Design the upright that stands between a pair of cabinet doors; one serves the front and one the rear, so 120 are needed a year. It fits between two horizontal rails 690 mm apart, and from each an M8 screw stands out 17 mm on the upright's axis. The door edges are 46 mm apart, the latch cams close 40.2 mm behind the cabinet's face, and clip-on door stops with quarter-turn feet for an 8 mm slot go on both sides. At the front, a shelf bearer is lowered down the inner face until its axis is 165 mm above the lower rail; an M8 button screw already sits in its end, with the 14 mm head standing 4.5 mm off, and must then be tightened from outside with a 5 mm key. The bearer brings up to 100 N.

The upright needs slots on its sides for the stops and on its inner face for the sliding screw head. A 40 × 40 mm slotted aluminium extrusion has all of them, so I saw it to 690 mm and anodise it. It fits between the door edges with 3 mm each side, and its 40 mm depth leaves the latch cams 0.2 mm.

Both ends of the core are tapped M8, 24 mm deep, which takes the 17 mm of screw with room to spare. A 7 mm hole runs right through from front to back, 165 mm above the lower end. The 5 mm key passes through it to the bearer's screw. Even 2 kN of clamping at a friction of 0.15 holds 300 N, three times the bearer's load.

The only machining after sawing is two tapped ends and one drilled hole, all done in a jig. The rear upright gets the same hole, so there is one part to stock.

CAD program (OpenSCAD, mm):

```openscad
// Door mullion.

$fn = 96;

CELL = 40;
HALF = CELL / 2;
// slot 8, for M5 to M8 slot nuts
SLOT_W = 8.2;
SLOT_LIP = 4.5;
SLOT_DEEP = 12.2;
SLOT_ROOM = 20;
SLOT_KNEE = 7.7;
SLOT_FLOOR = 11;
CORE_D = 6.8;
CORE_TAP = 24;
CORE_KEY_HOLE = 7;
FRAME_Z = 80;
FRAME_TOP = 850;
LOW_Z = FRAME_Z + HALF;
MID_Z = 285;
TOP_Z = FRAME_TOP - HALF;
SILL_Z = LOW_Z + HALF;
LINTEL_Z = TOP_Z - HALF;
CORNER_R = 2;
TAP_D = 8;
eps = 0.01;

ROOM_SIDE = [
    [SLOT_ROOM / 2, HALF - SLOT_LIP],
    [SLOT_ROOM / 2, HALF - SLOT_KNEE],
    [SLOT_FLOOR / 2, HALF - SLOT_DEEP]
];
SLOT_SIDE = concat([[SLOT_W / 2, HALF + eps], [SLOT_W / 2, HALF - SLOT_LIP]], ROOM_SIDE);
SLOT = concat(SLOT_SIDE, [for (i = [len(SLOT_SIDE) - 1 : -1 : 0]) [-SLOT_SIDE[i][0], SLOT_SIDE[i][1]]]);
CORNER_VOID = [[12, 12], [18, 12], [18, 18], [12, 18]];

// A slotted section.
module section() {
    difference() {
        offset(r = CORNER_R) square(CELL - 2 * CORNER_R, center = true);
        circle(d = CORE_D);
        for (turn = [0 : 90 : 270])
            rotate(turn) {
                polygon(SLOT);
                polygon(CORNER_VOID);
            }
    }
}

long = LINTEL_Z - SILL_Z;
keys = [MID_Z - SILL_Z];

difference() {
    linear_extrude(height = long) section();

    // tapped ends of the core
    translate([0, 0, -eps]) cylinder(d = TAP_D, h = CORE_TAP + eps);
    translate([0, 0, long - CORE_TAP]) cylinder(d = TAP_D, h = CORE_TAP + eps);

    for (z = keys)
        translate([0, 0, z]) rotate([0, -90, 0])
            cylinder(d = CORE_KEY_HOLE, h = CELL + 2 * eps, center = true);  // front to back, for the key of the bearer's screw
}
```
